The far end of a ball screw needs a support that leaves it free to grow lengthwise. Measure from the screw's axis and from the block's face toward the carriage. A 6000 bearing, 26 x 8, is fixed on the screw from 3.5 to 11.5 mm behind that face, and the screw ends at 14.5. The face carries a bumper with a 22.7 mm spigot and two M3 at ±16.5 across. The carriage can drive into it with 1,040 N at axis height. The seat is 48 mm below. M5 screws come from underneath at 9 mm in front and 10 behind, ±22 across, and 4 mm dowels at 8.5 behind, ±12. Rail and guide block stop 20 mm in front of the face, and a sensor flag passes there 37 mm below the axis. Channel walls are 80 mm apart, a cover lies 31 mm above, and an end plate stands 26 mm behind. We make 1,000 a year.

The bumper load decides the foot. At 48 mm above the seat, 1,040 N tips the block with 50 N m. The body is 17 mm thick, and its rear screws are only 7 mm from the tipping edge; alone they would carry about 3,600 N each. A toe reaching 15 mm forward under the bumper puts two screws 26 mm from that edge, and the worst load drops to about 900 N. The toe is 9 mm thick, enough for the thread and still 2 mm below the flag.

The bearing slides in a 26 H7 bore, 14.5 mm deep from the back, with 1 mm free in front of it. A 2.5 mm web with a 23 mm hole closes the front and centres the bumper.

The toe rules out a plain slice of extrusion, so the block is milled from 6061-T6. Foot and bearing bore are cut in one set-up, because the screw's height depends on both. Two spare M4 threads are on top.

CAD program (build123d, mm):

```python
"""End block."""

from build123d import *

PITCH = {3: 0.5, 4: 0.7, 5: 0.8, 6: 1}
RUN_OUT = 3  # pitches drilled beyond a blind thread
LEAD_IN = 0.5  # chamfer on bores
DOWEL_DEPTH = 8.5
DOWEL_PRESS_D = 3.98
GUIDE_H = 30
SEAT_Z = 8
AXIS_RISE = 18  # over the guide block
AXIS_Z = SEAT_Z + GUIDE_H + AXIS_RISE
SUPPORT_D = 26
ABUTMENT_D = 23  # hole in the web, centres the bumper
BODY_W, SHOULDER_H, CROWN_W, CROWN_H, EAR_W, EAR_H = 58, 26, 36, 29, 78, 24
FOOT_H = AXIS_Z - SEAT_Z
SPARE_Y = 12
SPARE_DEPTH = 7
FOOT_Y, FOOT_DEPTH = 22, 10  # M5 from below
END_BLOCK_L = 17
END_BLOCK_WEB = 2.5
END_BLOCK_EDGE = 0.8
TOE_L, TOE_T = 15, 9  # under the bumper: keeps the block upright when the carriage drives into it
TOE_FEET = [(-9, side * FOOT_Y) for side in (-1, 1)]
END_BLOCK_FEET = [(10, side * FOOT_Y) for side in (-1, 1)]
END_BLOCK_DOWELS = [(END_BLOCK_L / 2, side * 12) for side in (-1, 1)]
BUMPER_Y = 16.5
BUMPER_DEPTH = 8
HIGH = (Align.CENTER, Align.CENTER, Align.MAX)


def mirrored(half):
    """A whole outline from its right half, listed from the bottom up."""
    return [*half, *[(-u, v) for u, v in reversed(half)]]


def facing_left(x):
    """An end face at x that looks toward the carriage."""
    return Plane((x, 0, 0), x_dir=(0, -1, 0), z_dir=(-1, 0, 0))


def from_below(points, z):
    return Locations(*[Location((x, y, z), (180, 0, 0)) for x, y in points])


def tapped_hole(size, depth):
    """A blind thread, with the tap drill's run-out under it."""
    Cylinder(size / 2, depth, align=HIGH, mode=Mode.SUBTRACT)
    Cylinder((size - PITCH[size]) / 2, depth + RUN_OUT * PITCH[size], align=HIGH, mode=Mode.SUBTRACT)


def sunk_thread(size, depth):
    """A blind thread with a countersunk mouth."""
    tapped_hole(size, depth)
    bore(size, depth)


def bore(diameter, depth, lead=LEAD_IN):
    """A bore with a lead-in chamfer at its mouth."""
    Cylinder(diameter / 2, depth, align=HIGH, mode=Mode.SUBTRACT)
    Cone(diameter / 2 - lead, diameter / 2 + lead, 2 * lead, align=HIGH, mode=Mode.SUBTRACT)


def stepped_outline(foot):
    """Body, ears and crown."""
    return mirrored([
        (BODY_W / 2, -foot), (BODY_W / 2, -EAR_H / 2), (EAR_W / 2, -EAR_H / 2), (EAR_W / 2, EAR_H / 2),
        (BODY_W / 2, EAR_H / 2), (BODY_W / 2, SHOULDER_H), (CROWN_W / 2, SHOULDER_H), (CROWN_W / 2, CROWN_H)])


with BuildPart() as block:
    with BuildSketch(Plane.YZ):
        Polygon(*stepped_outline(FOOT_H), align=None)
    extrude(amount=END_BLOCK_L)
    ends = block.edges().filter_by(Axis.X, reverse=True)
    chamfer(ends.filter_by_position(Axis.Z, 0, CROWN_H), END_BLOCK_EDGE)  # ears, shoulders and crown
    with Locations((0, 0, -FOOT_H)):
        Box(TOE_L, BODY_W, TOE_T, align=(Align.MAX, Align.CENTER, Align.MIN))
    with from_below(TOE_FEET, -FOOT_H):
        Hole(5 / 2, TOE_T)
    with Locations(Plane.YZ.offset(END_BLOCK_L)):  # the 6000 floats in 26 H7
        bore(SUPPORT_D, END_BLOCK_L - END_BLOCK_WEB)
    with Locations(facing_left(0)):
        bore(ABUTMENT_D, END_BLOCK_L)
        with Locations((-BUMPER_Y, 0), (BUMPER_Y, 0)):
            tapped_hole(3, BUMPER_DEPTH)
    with Locations((END_BLOCK_L / 2, -SPARE_Y, CROWN_H), (END_BLOCK_L / 2, SPARE_Y, CROWN_H)):
        sunk_thread(4, SPARE_DEPTH)
    with from_below(END_BLOCK_FEET, -FOOT_H):
        tapped_hole(5, FOOT_DEPTH)
    with from_below(END_BLOCK_DOWELS, -FOOT_H):
        bore(DOWEL_PRESS_D, DOWEL_DEPTH, 0.3)

result = block.part
```
